- Purpose: carries an animated head from its upright turning axis.
- Datum: that axis; distances run forward.
- At the rear: a 31.75 mm round hub on the axis, with two level steel ears 31.75 mm apart that reach 80 mm forward.
- At the front: two upright steel plates, 31.75 mm apart, starting at 150 mm.
- A jaw pivot crosses between those plates at 210 mm. Its rotating boss plate has a radius of 21.7 mm.
- Loads: 69 N m sideways with the turning drive at its limit in mid-stroke, more if the head is blocked nearer the ends, where the drive's crank gains leverage, and about 25 N m from the head's weight.
- All joints are permanent.
- Damp, under a closed hide.
- Yearly need: 30.

Ears above and below, plates left and right, all at the same spacing: a 31.75 mm square tube fills both gaps and gives each neighbour a flat face to weld to.

With a 2 mm wall and rounded corners its section modulus is 2,119 mm³. In mid-stroke both moments together, 94 N m, give no more than 44 MPa at a corner, so S235 will do. It yields only at about 470 N m sideways, and the crank can press that hard on a blocked head only in the last degree of its swing.

The tube is sawn square to 163 mm. It starts 22 mm from the axis, which leaves 6 mm in front of the hub. It ends at 185 mm, where it overlaps the plates by 35 mm and stays 3 mm clear of the turning jaw plate. It needs no holes or mitres. It is painted after welding.

The model, in FreeCAD:

```python
"""Skull arm. Its front end, 185 mm from the turning axis, lies at x = 0, and x runs back toward that axis."""

import FreeCAD as App
import Part
from FreeCAD import Vector

TUBE, WALL = 31.75, 2
HUB_CLEAR = 22
ARM_END = -185


def rounded_bar(size, radius, length):
    """Square bar along x from 0, with its long edges rounded."""
    bar = Part.makeBox(length, size, size, Vector(0, -size / 2, -size / 2))
    long_edges = [e for e in bar.Edges if abs(e.CenterOfMass.x - length / 2) < 0.001]
    return bar.makeFillet(radius, long_edges)


def sawn(size, wall, length):
    """Square tube along x from 0."""
    outside = rounded_bar(size, wall + 1, length)
    inside = rounded_bar(size - 2 * wall, 1, length)
    return outside.cut(inside)


result = sawn(TUBE, WALL, -ARM_END - HUB_CLEAR)
Part.show(result)
```
